Under the valve plate of a vacuum pump, a 0.15 mm spring-steel inlet reed, 10 mm wide, bends open about 23 times a second, and this part clamps its root and sets the line over which it bends. An M3 screw with a head 6 mm across and 0.8 mm high holds both in a pocket 10.4 mm wide and 0.3 mm deep; the port's centre is 19 mm from the screw, and there the reed should stand 1.8 mm open at a lift of 7°. At the top of its stroke the piston stops 0.2 mm below the plate, with a well 14 mm across at its mouth and 1.2 mm deep centred on the screw. The pumped room air may be damp, and 40,000 pieces are used a year.

A reed held by the screw alone would bend over the edge of a round 6 mm head, with the stress gathered in the middle of the strip. The keeper gives it a straight edge across 9 of its 10 mm, between corners rounded by 0.5 mm, so nearly the whole width bends alike.

The edge lies 4 mm from the screw. That leaves 15 mm to the port's centre: 15 x sin 7° = 1.8 mm of opening. An edge at 6 mm would push the corners out of the piston's well, and the crown would strike them.

Thickness is limited by the same well. Reed, keeper and screw head hang 0.15 + 0.5 + 0.8 - 0.3 = 1.15 mm below the plate, and 1.4 mm is free. A keeper of 0.8 mm would touch.

It is stamped from 304 sheet, which does not rust in damp air, and tumbled so that no burr nicks the reed. The pocket's sides, 0.2 mm clear of it each way, stop it from turning more than about 5°, so its edge stays nearly square to the reed.

The part in FreeCAD (millimetres):

```python
"""Reed keeper. As wide as the inlet reed, which bends over its straight edge."""

import FreeCAD as App
import Part
from FreeCAD import Vector

REED_W = 10
REED_CLAMP = 4
REED_HOLE = 3.2
KEEPER_T = 0.5

r = REED_W / 2
round_end = Part.Arc(Vector(0, r, 0), Vector(-r, 0, 0), Vector(0, -r, 0)).toShape()
clamp_end = Part.makePolygon([
    Vector(0, -r, 0),
    Vector(REED_CLAMP, -r, 0),
    Vector(REED_CLAMP, r, 0),
    Vector(0, r, 0),
])
outline = Part.Wire([round_end] + clamp_end.Edges)
keeper = Part.Face(outline).extrude(Vector(0, 0, KEEPER_T))

# the two upright edges at the straight end
corners = [
    e for e in keeper.Edges
    if abs(e.CenterOfMass.x - REED_CLAMP) < 1e-4 and abs(e.Length - KEEPER_T) < 1e-4
]
keeper = keeper.makeFillet(KEEPER_T, corners)
keeper = keeper.cut(Part.makeCylinder(REED_HOLE / 2, KEEPER_T))

result = keeper
Part.show(result)
```
